A servo motor with a small standard flange has to hang on a machine wall with a larger hole pattern. Datum: the motor's mounting face and axis, in mm; x right, y up, seen from the wall's side.

- Motor: pilot 40 h6 × 2.5; four M4 screws on a 63 circle at 45°, entering 9.5 deep, one of them 8.2.
- The wall is 20 ahead. It has M5 threads on a 110 circle at 90°, 210° and 330°, and 3 mm dowels at (0, −57.5) and (0, 47). The M5 screws are driven from the motor's side.
- A post on the wall fills the corner where x and y both exceed 34.
- The motor's gear, 39 across, must pass through along the axis.
- The unit has to come off tight dowels without a lever.
- Load: 150 N sideways, 32 ahead of the datum; 1 N m.
- At most 0.42 kg; dust and washing.
- 2,000 a year.

Mass picks the metal: about 134 cm³ weighs 0.36 kg in 6061-T6 and 1.05 kg in steel. The part is round, so it is turned from a sawn slug, drilled and milled, then anodised against the washing.

A boss 87 mm across and 14 long meets the motor, and a disc 129 across and 6 thick meets the wall. The M4 threads are 11.5 mm deep and end blind, which the disc alone could not hold. An 8.5 mm M5 head comes in to 50.8 mm from the axis, 7 mm clear of the boss.

The bore is 40.02 mm right through. It takes the motor's pilot and lets the 39 mm gear pass with 0.5 mm all round.

One dowel has a round hole. The other has a slot 3 × 6, which takes up error in their spacing. Three M3 threads near the rim take jacking screws that push against the wall. The corner beyond 32 mm in x and y is cut away for the post.

CAD program (FreeCAD, mm):

```python
"""Adapter."""

import FreeCAD as App
import Part
from FreeCAD import Vector
import math

LEAD = 0.5  # lead-in of seats and spigots
BREAK = 0.3  # broken edges
PILOT_D = 40
MOUNT_PCD = 63
PITCH = {2.5: 0.45, 3: 0.5, 4: 0.7, 6: 1}
BOSS_D, BOSS_L, DISC_D, DISC_T, ROOT_R = 87, 14, 129, 6, 0.4
DISC_FLAT, DISC_FLAT_R = 32, 5
DISC_PCD, DISC_HOLE, DISC_ANGLES = 110, 5.5, (90, 210, 330)
DOWEL_D, DOWEL_R, DOWEL_SLOT_R, DOWEL_SLOT_L = 3, 57.5, 47, 6
JACK_R = 60.5
JACK_ANGLES = (140, 220, 0)
MOUNT_THREAD_L, MOUNT_DRILL_L = 11.5, 14


def polar(r, angle):
    return r * math.cos(math.radians(angle)), r * math.sin(math.radians(angle))


MOUNTS = [polar(MOUNT_PCD / 2, a) for a in (45, 135, 225, 315)]
DISC_HOLES = [polar(DISC_PCD / 2, a) for a in DISC_ANGLES]
JACKS = [polar(JACK_R, a) for a in JACK_ANGLES]


def revolved(points):
    """Half a section through (radius, height) points, revolved about Z."""
    corners = [Vector(r, 0, z) for r, z in points]
    half = Part.Face(Part.makePolygon(corners + corners[:1]))
    return half.revolve(Vector(0, 0, 0), Vector(0, 0, 1), 360)


def lean(length, draft):
    return length * math.tan(math.radians(draft))


def rim(part, r, z):
    """The part's circles about Z with this radius and height."""
    return [
        e for e in part.Edges
        if isinstance(e.Curve, Part.Circle)
        and abs(e.Curve.Radius - r) < 0.01
        and e.Curve.Center.distanceToPoint(Vector(0, 0, z)) < 0.01
    ]


def tapped(d, thread_l, drill_l):
    """A blind tapped hole, upward from z = 0."""
    core = (d - PITCH[d]) / 2
    return revolved([(0, 0), (d / 2, 0), (d / 2, thread_l), (core, thread_l), (core, drill_l), (0, drill_l + lean(core, 20))])


def slot(length, width, height):
    """A slot along Y, centred on the origin, upward from z = 0."""
    r, y = width / 2, (length - width) / 2
    outline = Part.Wire([
        Part.LineSegment(Vector(r, -y, 0), Vector(r, y, 0)).toShape(),
        Part.Arc(Vector(r, y, 0), Vector(0, y + r, 0), Vector(-r, y, 0)).toShape(),
        Part.LineSegment(Vector(-r, y, 0), Vector(-r, -y, 0)).toShape(),
        Part.Arc(Vector(-r, -y, 0), Vector(0, -y - r, 0), Vector(r, -y, 0)).toShape(),
    ])
    return Part.Face(outline).extrude(Vector(0, 0, height))


ADAPTER_BORE = [(PILOT_D / 2 + LEAD, 0), (PILOT_D / 2 + 0.01, LEAD), (PILOT_D / 2 + 0.01, BOSS_L + DISC_T)]
ADAPTER_BOSS = [(BOSS_D / 2 - BREAK, 0), (BOSS_D / 2, BREAK), (BOSS_D / 2, BOSS_L), (DISC_D / 2 - BREAK, BOSS_L), (DISC_D / 2, BOSS_L + BREAK)]
ADAPTER_RIM = [(DISC_D / 2, BOSS_L + DISC_T - BREAK), (DISC_D / 2 - BREAK, BOSS_L + DISC_T)]

adapter = revolved([*ADAPTER_BOSS, *ADAPTER_RIM, *reversed(ADAPTER_BORE)])
adapter = adapter.makeFillet(ROOT_R, rim(adapter, BOSS_D / 2, BOSS_L))

flat = Part.makeBox(DISC_D / 2, DISC_D / 2, DISC_T, Vector(DISC_FLAT, DISC_FLAT, BOSS_L))
corner = Vector(DISC_FLAT, DISC_FLAT, BOSS_L + DISC_T / 2)
flat = flat.makeFillet(DISC_FLAT_R, [e for e in flat.Edges if e.CenterOfMass.distanceToPoint(corner) < 0.01])
adapter = adapter.cut(flat)

holes = [Part.makeCylinder(DISC_HOLE / 2, DISC_T, Vector(x, y, BOSS_L)) for x, y in DISC_HOLES]
holes += [Part.makeCylinder(3 / 2, DISC_T, Vector(x, y, BOSS_L)) for x, y in JACKS]
holes.append(Part.makeCylinder(DOWEL_D / 2, DISC_T, Vector(0, -DOWEL_R, BOSS_L)))
holes.append(slot(DOWEL_SLOT_L, DOWEL_D, DISC_T).translated(Vector(0, DOWEL_SLOT_R, BOSS_L)))
for hole in holes:
    adapter = adapter.cut(hole)

sink_r = DISC_HOLE / 2 + BREAK
for x, y in DISC_HOLES:
    adapter = adapter.cut(Part.makeCone(sink_r, 0, sink_r, Vector(x, y, BOSS_L)))

mount = tapped(4, MOUNT_THREAD_L, MOUNT_DRILL_L)
for x, y in MOUNTS:
    adapter = adapter.cut(mount.translated(Vector(x, y, 0)))

result = adapter.removeSplitter()
Part.show(result)
```
